- Front or back wall of a toy robot's box-shaped head, built by a child from a metal construction kit. One design serves both walls.
- Datum: centre of the wall, x across, z up.
- Side walls behind it end at x = ±30 and z = ±15, and the wall should finish flush with them. They have M4 threads at x = ±25, z = ±10.
- At x = ±15, z = 0 an M4 screw passes through: for an eye in front, for an inner support at the back.
- Screw heads are 7 mm across.
- The kit's hole system is a 10 mm square grid with 4.2 mm clearance holes. Children reuse the plate in other models.
- It sees hand pressure and screws tightened to about 0.5 N m, indoors. No sharp edges.
- 100,000 a year. Its colour is the head's main colour.

All the screw positions fall on one 10 mm grid, so I fill the whole wall with it: six holes by three, at x = ±5, ±15, ±25 and z = 0, ±10. That makes front and back the same and leaves the plate useful in other models.

The outline is 60 x 30 mm, flush with the side walls. The outer holes then lie 5 mm from the edge. That leaves 2.9 mm of steel beside each hole, and a 7 mm screw head stays 1.5 mm inside the edge. Corners have a 2 mm radius for small hands.

It is flat 0.8 mm DC01 steel, pierced and blanked from coil in one die, which suits 100,000 a year. With no bends, the plate needs no forming step. It is tumbled to take off the burr and painted yellow after cutting, so the paint covers the edges and the hole walls too.

CAD program (OpenSCAD, mm):

```openscad
// Face plate, drawn lying flat about the wall's centre: y here is the brief's z (up), and z runs outward from the face that meets the side walls.

$fn = 96;

pitch = 10;
hole = 4.2;  // clearance for M4
t = 0.8;  // sheet thickness
corner_r = 2;
face_columns = 6;
face_rows = 3;
face_w = 60;
face_h = 30;

module perforated_sketch(width, height, columns, rows) {
    difference() {
        offset(r = corner_r)
            square([width - 2 * corner_r, height - 2 * corner_r], center = true);
        for (i = [0 : columns - 1], j = [0 : rows - 1])
            translate([(i - (columns - 1) / 2) * pitch, (j - (rows - 1) / 2) * pitch])
                circle(d = hole);
    }
}

linear_extrude(height = t)
    perforated_sketch(face_w, face_h, face_columns, face_rows);
```
